In a robot arm, this link carries push and pull from a crank to a lever at the elbow.

Datum: lower eye's centre; X toward the upper eye, Z = 0 at mid-plane, pins entering from −Z.
- Two parallel pivots, 900 mm apart.
- Each holds two taper roller bearings 32008 (Ø68 outside), cup backs at Z = 1 and Z = 5, facing each other.
- A Ø68 × 8 seal closes the −Z side; a Ø68 cap is pressed 4 mm into the +Z side.
- The crank's face lies at Z = −28, with a clear circle of Ø120.
- On the +Y side the shank passes the crank's reducer, Ø255, whose axis comes to about 150 mm from the line of pins when the stretched elbow runs into its buffer.
- Force ±24 kN rated, ±59 kN peak.
- One M6 grease nipple per eye, between bearing and seal.
- M6 threads for cable clamps at X = 300 and 580.
- Factory dust; 200 a year.

Two thick eyes on a long slim shank suit a casting, and the load reverses, so I choose ductile iron, sand-cast with the parting at mid-plane.

The eyes are 53 mm wide, which leaves 1.5 mm to the crank. Their walls are about 17 mm round the bearings, less some 80 mm² for the nipple's hole: 59,000 / 2 / (17 × 53 − 80) = 36 MPa. Between the two bored seats a 4 mm land stays, and both cups rest against it.

The shank is 68 × 36 mm with well-rounded edges. Its middle lies 16 mm to one side of the line of pins, so the peak force also bends it; together that makes about 60 MPa. In compression it would buckle only near 480 kN. A thicker head blends the shank into the upper eye.

Seats are bored to IT7, since the cups are pressed in. The nipple threads enter from the rim at Z = −16, in the gap between cup and seal.

CAD program (build123d, mm):

```python
"""Push rod."""

import math
from functools import cache
from typing import NamedTuple
from build123d import *

LOWER_ARM = 900
DRAFT, STOCK, EDGE = 1.2, 3, 0.5  # sand castings; lead-in chamfers and broken edges
ROD_FIT = 0.02
THREAD = {3: 0.5, 4: 0.7, 5: 0.8, 6: 1, 8: 1.25, 10: 1.5, 12: 1.75, 16: 2}
CLEAR = {3: 3.4, 4: 4.5, 5: 5.5, 6: 6.6, 8: 9, 10: 11, 12: 13.5, 16: 17.5}
SINK = {3: 6.5, 4: 8, 5: 10, 6: 11, 8: 15, 10: 18, 12: 20, 16: 26}
UP = (Align.CENTER, Align.CENTER, Align.MIN)


def polar(r, angle, at=(0, 0)):
    return at[0] + r * math.cos(math.radians(angle)), at[1] + r * math.sin(math.radians(angle))


class Bore(NamedTuple):
    """A round cut from top down to floor; cored: what is open before; seat: it fits, and has a lead-in."""
    d: float
    top: float
    floor: float
    cored: float = 0
    at: tuple = (0, 0)
    seat: bool = False


class Flat(NamedTuple):
    """A face milled over a rectangle, which is turned about the origin."""
    x0: float
    y0: float
    x1: float
    y1: float
    top: float
    floor: float
    turn: float = 0


class Holes(NamedTuple):
    """kind: "clear" or "tap" for screw size d, "ream" or "drill" at d; sink: depth of the counterbore; pitch: of a fine thread; mouth: its chamfer."""
    kind: str
    d: float
    at: list
    top: float
    depth: float
    sink: float = 0
    through: bool = False
    pitch: float = 0
    mouth: float = 0


class Slot(NamedTuple):
    """A keyway along x, from end to end."""
    x0: float
    x1: float
    width: float
    top: float
    floor: float


class Groove(NamedTuple):
    """A ring cut into a face, d across its middle; seat: what stands inside it is a pilot, with a lead-in."""
    d: float
    width: float
    top: float
    floor: float
    at: tuple = (0, 0)
    seat: bool = False


class Taper(NamedTuple):
    """A taper roller bearing, ISO 355: the raceways' cones meet at apex, and the rollers lie middle from there."""
    bore: float
    across: float
    width: float
    cup: float
    cone: float
    corners: tuple
    roller: float
    count: int
    angle: float
    lean: float
    apex: float
    middle: float


TOP, UNDER = Plane.XY, Plane((0, 0, 0), (1, 0, 0), (0, 0, -1))  # seen from under, y and z change sign
FROM_Y = Plane((0, 0, 0), (1, 0, 0), (0, 1, 0))
ROD_EYE, ROD_EDGES, ROD_THICK, ROD_HALF = 50, (-50, 18), 36, 26.5
CLIP_HOLES = [(300, -26), (580, -34)]  # the first clamp holds the cables on the rod's back edge, at -Y, clear of the shoulder when the elbow is stretched
ROD_BEARING = Taper(40, 68, 19, 14.5, 19, (1, 1), 6.6, 22, 13.856, 12.358, -114.304, 126.157)  # 32008
ROD_SEATS = (1, 5)
ROD_NIPPLE_Z = -16
ROD_BORE = ROD_BEARING.across - ROD_FIT


def spun(points, plane=Plane.XY, mode=Mode.ADD):
    """Revolves a half section (r, z) about the plane's normal."""
    with BuildSketch(Plane(plane.origin, plane.x_dir, -plane.y_dir)) as half:
        Polygon(*points, align=None)
    return revolve(half.sketch, Axis(plane.origin, plane.z_dir), mode=mode)


def barrel(d, z0, z1, at=((0, 0),), plane=Plane.XY, mode=Mode.ADD):
    with Locations(*[plane.location * Pos(x, y, min(z0, z1)) for x, y in at]):
        Cylinder(d / 2, abs(z1 - z0), align=UP, mode=mode)


def outline(points, radius=0):
    """A polygon as a sketch; a third number rounds that corner."""
    with BuildSketch() as sketch:
        Polygon(*[p[:2] for p in points], align=None)
        for p in points:
            if size := p[2] if len(p) > 2 else radius:
                fillet(sketch.vertices().sort_by_distance((*p[:2], 0))[0], size)
    face = sketch.sketch.face()
    return face if face.normal_at().Z > 0 else -face


def oblong(x0, x1, y0, y1, radius):
    return outline([(x0, y0), (x1, y0), (x1, y1), (x0, y1)], radius)


def disc(d, at=(0, 0)):
    return Face(Wire.make_circle(d / 2, Plane((*at, 0))))


def hull(*circles, hollows=None):
    """The band round circles (x, y, r) that are listed anticlockwise; hollows: the degrees by which it curves inward after each."""
    ways, hollows = [], hollows or [0] * len(circles)
    for (x0, y0, r0), (x1, y1, r1) in zip(circles, circles[1:] + circles[:1]):
        ways.append(math.degrees(math.atan2(y1 - y0, x1 - x0) - math.acos((r0 - r1) / math.hypot(x1 - x0, y1 - y0))))
    edges = []
    for k, (x, y, r) in enumerate(circles):
        a, b, (nx, ny, nr) = ways[k - 1] - hollows[k - 1], ways[k] + hollows[k], circles[(k + 1) % len(circles)]
        start, end = polar(r, b, (x, y)), polar(nr, ways[k] - hollows[k], (nx, ny))
        middle = polar(math.dist(start, end) / 2 / math.cos(math.radians(hollows[k] / 2)), ways[k] + 90 + hollows[k] / 2, start)
        edges += [Edge.make_three_point_arc(*(polar(r, t, (x, y)) for t in (a, a + (b - a) % 360 / 2, b))),
                  Edge.make_three_point_arc(start, middle, end) if hollows[k] else Edge.make_line(start, end)]
    return Face(Wire(edges))


def raised(face, z0, z1, plane=Plane.XY, taper=0, mode=Mode.ADD):
    """Extrudes an outline from z0 to z1 over the plane; with taper it narrows on the way."""
    placed = plane.location * Pos(0, 0, z0) * face
    return extrude(placed if z1 > z0 else -placed, abs(z1 - z0), taper=taper, mode=mode)


def drafted(face, z0, parting, z1, plane=Plane.XY, radius=0, mode=Mode.ADD):
    """An outline that narrows both ways from the parting, with rounded edges at its ends."""
    with BuildPart() as body:
        for end in (z0, z1):
            if end != parting:
                raised(face, parting, end, taper=DRAFT)
                if radius:
                    fillet(body.edges().group_by(Axis.Z)[-1 if end > parting else 0], radius)
    return add(plane.location * body.part, mode=mode)


def machined(sides):
    """Cuts the faces, seats and holes that are listed for each side of a piece."""
    for plane, cuts in sides:
        for c in cuts:
            if isinstance(c, Bore):
                lead = [(c.d / 2, c.top - EDGE), (c.d / 2 + EDGE, c.top)] if c.seat else [(c.d / 2, c.top)]
                spun([(0, c.floor), (c.d / 2, c.floor), *lead, (0, c.top)], Plane(plane.location * Pos(*c.at)), Mode.SUBTRACT)
            elif isinstance(c, Flat):
                raised(Rot(0, 0, c.turn) * oblong(c.x0, c.x1, c.y0, c.y1, 10), c.floor, c.top, plane, mode=Mode.SUBTRACT)
            elif isinstance(c, Slot):
                raised(hull((c.x0 + c.width / 2, 0, c.width / 2), (c.x1 - c.width / 2, 0, c.width / 2)), c.floor, c.top + 1, plane, mode=Mode.SUBTRACT)
            elif isinstance(c, Groove):
                r0, r1 = (c.d - c.width) / 2, (c.d + c.width) / 2
                lead = [(r0 - EDGE, c.top), (r0, c.top - EDGE)] if c.seat else [(r0, c.top)]
                spun([(r0, c.floor), (r1, c.floor), (r1, c.top), *lead], Plane(plane.location * Pos(*c.at)), Mode.SUBTRACT)
            else:
                barrel(CLEAR[c.d] if c.kind == "clear" else c.d, c.top - c.depth, c.top + 1, c.at, plane, Mode.SUBTRACT)
                if c.sink:
                    barrel(SINK[c.d], c.top - c.sink, c.top + 1, c.at, plane, Mode.SUBTRACT)
                if c.mouth:
                    with Locations(*[plane.location * Pos(x, y, c.top - c.mouth) for x, y in c.at]):
                        Cone(opening_d(c) / 2, opening_d(c) / 2 + c.mouth, c.mouth, align=UP, mode=Mode.SUBTRACT)
                if c.kind == "tap" and not c.through:
                    barrel(pilot(c), c.top - drilled(c), c.top, c.at, plane, Mode.SUBTRACT)


def opening_d(holes):
    return SINK[holes.d] if holes.sink else holes.d


def pilot(holes):
    """The drill that goes before a tap or a reamer."""
    if holes.pitch:
        return holes.d - holes.pitch
    return {8: 6.8, 12: 10.2}.get(holes.d, holes.d - THREAD[holes.d]) if holes.kind == "tap" else holes.d - (0.2 if holes.d < 13 else 0.5)


def drilled(holes):
    return holes.depth + (2 * THREAD[holes.d] if holes.kind == "tap" else 1)


def cast(blank, cores, sides):
    with BuildPart() as piece:
        add(blank)
        if cores:
            add(cores, mode=Mode.SUBTRACT)
        machined(sides)
    return piece.part


@cache
def push_rod_blank():
    low, high = ROD_EDGES
    head = [(LOWER_ARM - 190, low + 6, 12), (LOWER_ARM - 125, -74, 60), (LOWER_ARM + 8, -ROD_EYE + 4, 12), (LOWER_ARM, ROD_EYE - 4, 12), (LOWER_ARM - 105, 54, 50), (LOWER_ARM - 190, high - 6, 12)]
    with BuildPart() as blank:
        drafted(oblong(0, LOWER_ARM - 60, low, high, 16), -ROD_THICK / 2, 0, ROD_THICK / 2, radius=11)
        drafted(outline(head), -ROD_HALF + 3, 0, ROD_HALF - 3, radius=8)
        for x in (0, LOWER_ARM):
            drafted(disc(2 * ROD_EYE + 3, (x, 0)), -ROD_HALF - STOCK, 0, ROD_HALF + STOCK)
            for end in (-ROD_HALF - STOCK, ROD_HALF + STOCK):
                raised(disc(ROD_BEARING[1] - 9, (x, 0)), end, 0, taper=2, mode=Mode.SUBTRACT)
    return blank.part


ROD_EYES = [[c for x in (0, LOWER_ARM) for c in (Bore(2 * ROD_EYE + 6, ROD_HALF + STOCK + 1, ROD_HALF, 44, (x, 0)), Bore(ROD_BORE, ROD_HALF, floor, 61, (x, 0), True))]
            for floor in (-ROD_SEATS[0], ROD_SEATS[1])]
ROD_FACE_R = ROD_EYE + 0.9  # what the draft leaves of an eye at its faces
ROD_NIPPLES, ROD_RIM = [(x, -ROD_NIPPLE_Z) for x in (0, LOWER_ARM)], ROD_EYE + 1.3
PUSH_ROD_CUTS = [(UNDER, ROD_EYES[0]), (TOP, ROD_EYES[1]), (TOP, [Holes("drill", 5, CLIP_HOLES, ROD_THICK / 2, ROD_THICK, through=True)]), (TOP, [Holes("tap", 6, CLIP_HOLES, ROD_THICK / 2, 14)]),
                 (FROM_Y, [Holes("tap", 6, ROD_NIPPLES, ROD_RIM, 7), Holes("drill", 4, ROD_NIPPLES, ROD_RIM, 18, through=True)])]

with BuildPart() as rod:
    add(cast(push_rod_blank(), None, PUSH_ROD_CUTS))
    for eye in (Plane(Pos(x, 0) * side.location) for x in (0, LOWER_ARM) for side in (TOP, UNDER)):  # the rims are chamfered
        spun([(ROD_FACE_R - EDGE, ROD_HALF), (ROD_FACE_R + EDGE, ROD_HALF - 2 * EDGE), (ROD_FACE_R + EDGE, ROD_HALF)], eye, Mode.SUBTRACT)

result = rod.part
```
